- Wearing surface of a damper: rubs inside a drum so that a swinging arm is braked.
- Datum: pivot axis; z = 0 at the underside of the steel shoe that carries it.
- Shoe: back at radius 33, from 0° to 88°, 16 mm high. Two grooves, at 12° and 76°, run the full height: 1.5 mm deep, 3.1 mm wide at the mouth and 4.5 mm at the bottom.
- Drum: machined aluminium, radius 34.5, z -0.5 to 17.5. The shoe enters it upward, and slides the last 6 mm under spring load.
- Pressed outward with up to 1.6 kN; slides 36° at most, in small strokes at firing frequency.
- Friction coefficient wanted: below 0.2, and steady.
- Dry, -40 to 100 °C, 4,000 h.
- One per unit, 100,000 units a year.

The pad is PA6 compounded with about 18% PTFE and 2% silicone. It runs dry on aluminium and can be moulded straight onto the shoe. It fills the two dovetails, so it needs no glue or rivets. Plain PA6 would rub dry on metal at a coefficient of about 0.3 to 0.4, and miss the 0.2 wanted by half or more. The compound rubs on steel at about 0.1; its value on the aluminium drum is still to be measured.

The pad covers 85° by the full 16 mm. Less the 1.2 mm chamfer, that spreads 1.6 kN over 46.6 × 14.8 mm of projected area: 2.3 MPa. It fills the 1.5 mm between shoe and drum, and all of that can wear. It stops 1.5° short of the shoe's corners at both ends.

The rubbing face is straight and has the drum's own radius, so it bears over its height from the start. A slide in the mould forms it, because draft there would leave only an edge in contact. A chamfer at the top, 1.2 mm high and 0.5 mm deep, leads the pad into the drum. Friction and wear still have to be tested.

The model, in CadQuery:

```python
"""Friction pad, of PA6 with about 18% PTFE and 2% silicone. Moulded onto the shoe, and into its dovetails."""

import math
import cadquery as cq

MOULD_DRAFT = 0.6
LEAD_IN = 0.5
DRUM_D = 69
SHOE_OUT, SHOE_H, SHOE_ANGLE = 33, 16, 88
DOVETAILS, DOVETAIL_W, DOVETAIL_H = (12, 76), 4.5, 1.5
PAD_INSET, PAD_LEAD_IN = 1.5, 1.2  # degrees short of the shoe's ends; height of the chamfer that enters the drum


def make_damping_shoe():
    root = DOVETAIL_W / 2
    tip = root - 2 * DOVETAIL_H / math.tan(math.radians(65))
    dovetail = (
        cq.Workplane("XY")
        .polyline([
            (SHOE_OUT - DOVETAIL_H, -root),
            (SHOE_OUT + DOVETAIL_H, -tip),
            (SHOE_OUT + DOVETAIL_H, tip),
            (SHOE_OUT - DOVETAIL_H, root),
        ])
        .close()
        .extrude(SHOE_H)
    )
    shoe = cq.Workplane("XY").circle(SHOE_OUT).extrude(SHOE_H)
    for angle in DOVETAILS:
        shoe = shoe.cut(dovetail.rotate((0, 0, 0), (0, 0, 1), angle))
    return shoe.faces("#Z").edges("|Z").fillet(0.4)


def rubbing_face():
    return (
        cq.Workplane("XZ")
        .polyline([
            (0, 0),
            (DRUM_D / 2, 0),
            (DRUM_D / 2, SHOE_H - PAD_LEAD_IN),
            (DRUM_D / 2 - LEAD_IN, SHOE_H),
            (0, SHOE_H),
        ])
        .close()
        .revolve(360, (0, 0, 0), (0, 1, 0))
    )


ends = [math.radians(a) for a in (PAD_INSET, SHOE_ANGLE - PAD_INSET)]

pad = (
    cq.Workplane("XY")
    .polyline([(0, 0)] + [(DRUM_D * math.cos(a), DRUM_D * math.sin(a)) for a in ends])
    .close()
    .extrude(SHOE_H, taper=MOULD_DRAFT)
    .intersect(rubbing_face())
    .cut(make_damping_shoe())
)

result = pad
```
